A robot's ABS roof is screwed down along one side only. Two hooks under it must hold the other side, where no screw can be reached.

- The roof's flat underside is 57.5 mm above the underside of a metal ceiling plate.
- The plate is 2 mm thick and has a slot for each hook, 20 mm long and 12 mm wide. The slots run across the robot, toward the screwed side.
- The roof may go on in any straight line. Its screws then keep it from sliding back.
- Below the plate, 29 mm is free.
- Each hook resists a lift of 20 N.
- We need 200 a year, and there is no money for a mould.

A straight bar set at 45 degrees does the work of a hook. The roof comes down along the same slant, the bars slip through their slots, and once the screws stop the roof from sliding back it can't rise.

So the part is only 10 x 10 mm ABS bar, sawn square at one end and mitred at 45 degrees at the other, with a pad of 60 x 60 mm sawn from 5 mm ABS sheet. The mitre bonds to the middle of the pad, and the pad lies flat against the roof and bonds to it, ABS to ABS. From the plate's underside to the pad the bar is (57.5 − 5) × 1.414 = 74.2 mm long, and another 14 mm brings its lowest corner about 13 mm under the plate. Passing the 2 mm plate on the slant, it takes 16.1 mm of the 20 mm slot.

A lift of 20 N presses on the bar with 28 N. At the pad that bends it with 28 × 74 / 167 = 12 MPa, which ABS bears.

The pad is there for the roof, whose sheet is only 2.35 mm thick. A bar bonded straight to it would be 57.5 × 1.414 = 81 mm long, and its foot, 14 x 10 mm or about a disc of 6.7 mm radius, would bend the sheet with 6 × 28 × 81 / (2π × 6.7 × 2.35²) = 59 MPa, where ABS yields at about 40. With the same moment at the pad's edge, 30 mm out, the sheet gets 6 × 28 × 81 / (2π × 30 × 2.35²) = 13 MPa. At the bar's foot, pad and sheet together are 7.35 mm thick and get 6 × 28 × 81 / (2π × 6.7 × 7.35²) = 6 MPa.

CAD program (build123d, mm):

```python
"""Roof hook, drawn upright; in the robot its top leans 45 degrees toward the screwed side. The origin lies on the bar's axis, level with the plate's underside."""

import math
from build123d import *

CAB_Z0 = 387
ROOF_Z = 1234
ROOF_T = 2.35
TUBE = 25
TIER = 381
RAIL_Z = [CAB_Z0 + TUBE / 2 + k * TIER for k in range(3)]
FRAME_TOP = RAIL_Z[2] + TUBE / 2
CEILING_T = 2
CEILING_TOP = FRAME_TOP + CEILING_T
ROOF_HOOK = 10
ROOF_HOOK_DEEP = 14
ROOF_PAD, ROOF_PAD_T = 60, 5  # spreads the bar's bending over the thin roof


def level(z):
    return Plane.XY.offset(z)


ROOF_BOND = 0.2  # adhesive under the roof; the hook's joint takes 0.15 mm of it
ROOF_ROOM = ROOF_Z - ROOF_T - ROOF_BOND * 0.75 - CEILING_TOP
ROOF_HOOK_L = round((ROOF_ROOM + CEILING_T - ROOF_PAD_T) * math.sqrt(2), 1)  # from the ceiling's underside to the pad

with BuildPart() as hook:
    with BuildSketch(level(-ROOF_HOOK_DEEP)):
        Rectangle(ROOF_HOOK, ROOF_HOOK)
    extrude(amount=2 * ROOF_HOOK_L)
    mitre = Plane((0, 0, ROOF_HOOK_L), x_dir=(1, 0, 1), z_dir=(-1, 0, 1))
    split(bisect_by=mitre, keep=Keep.BOTTOM)
    with BuildSketch(mitre):  # the pad, a piece of sheet bonded to the mitre
        Rectangle(ROOF_PAD, ROOF_PAD)
    extrude(amount=ROOF_PAD_T)

result = hook.part
```
